Staff refill a drinks kiosk's cup dispenser through the back of a sheet-metal tower, several times a day, and this part closes that back. The tower is 250 mm wide and 1000 high, and stands between a counter and a canopy. Its back is open but for a flat return 22 mm wide along each side, which can take threads. The dispenser sits 300 above the counter with its cups stacked up to about 800. Behind the tower, 32 mm away, a fixed guard 360 wide, centred on it, rises 320 above the counter. A ring of light hangs 6 mm below the canopy; it passes 46 mm behind the middle of the tower's back and curves round past both its sides. Splashes are wiped off daily; the yearly need is 100.

Hinges would foul the guard, which leaves 32 mm behind the tower, so I make a loose flat panel that is taken off whole. It is 1.5 mm DC01, 246 x 990 mm: 2 mm short of the tower at its foot and sides and 8 mm at its top, so that it neither binds between counter and canopy nor sticks out at the sides. It weighs 0.246 x 0.990 x 1.5 x 7.85 = 2.9 kg, which one hand can hold.

The 8 mm let it come out. The guard bars the way back and the canopy the way up, so it has to slide out sideways between tower and guard, with its foot on the counter. With only 2 mm left at the top too, it would then reach up to 996 mm, and strike the ring of light, whose underside is at 994. So its top edge lies at 992 above the counter; let down by the 2 mm under its foot, it reaches up to 990 and passes 4 mm below the light. The gap that stays open above it is under the canopy, well above the cups.

Six 3.4 mm holes take M3 thumb screws, so no tool is needed. They lie 113 mm to each side, on the returns, at 360, 660 and 960 mm. The lowest pair is 40 mm above the guard's edge, where fingers still reach it. Below that the panel only lies against the returns, out of reach behind the guard.

It is laser cut. Staff handle its edges, so both faces are chamfered by 0.3 at the bench before powder coating.

The model, in CadQuery:

```python
"""Tower door."""

import cadquery as cq

CLEAR = {3: 3.4, 4: 4.5, 5: 5.5, 6: 6.6, 8: 9}
EDGE_BREAK = 0.3  # on the panel's outline, which hands meet; the screw holes stay square


def break_edges(sheet, size):
    """Too large to tumble, these sheets are chamfered at the bench with a hand tool; a size of 0 leaves the sheet as the laser cuts it."""
    return sheet.faces("|Z").edges().chamfer(size) if size else sheet


SKIN = 1.5
COUNTER = 900
SOFFIT = 1900
TOWER_SIZE = (120, 250)
TOWER_HIGH = SOFFIT - COUNTER
TOP_GAP = 8  # under the canopy: with its foot on the counter, the panel slides out 4 below the ring of light
TOWER_DOOR_SCREWS = [(side * 113, z) for z in (360, 660, 960) for side in (-1, 1)]
edge = EDGE_BREAK

door = (
    cq.Workplane("XY")
    .center(0, (2 + TOWER_HIGH - TOP_GAP) / 2)
    .rect(TOWER_SIZE[1] - 4, TOWER_HIGH - TOP_GAP - 2)
    .extrude(SKIN)
    .edges("|Z")
    .fillet(3)
)
door = break_edges(door, edge)
door = (
    door.faces(">Z")
    .workplane(origin=(0, 0, SKIN))
    .pushPoints(TOWER_DOOR_SCREWS)
    .hole(CLEAR[3])
)

result = door
```
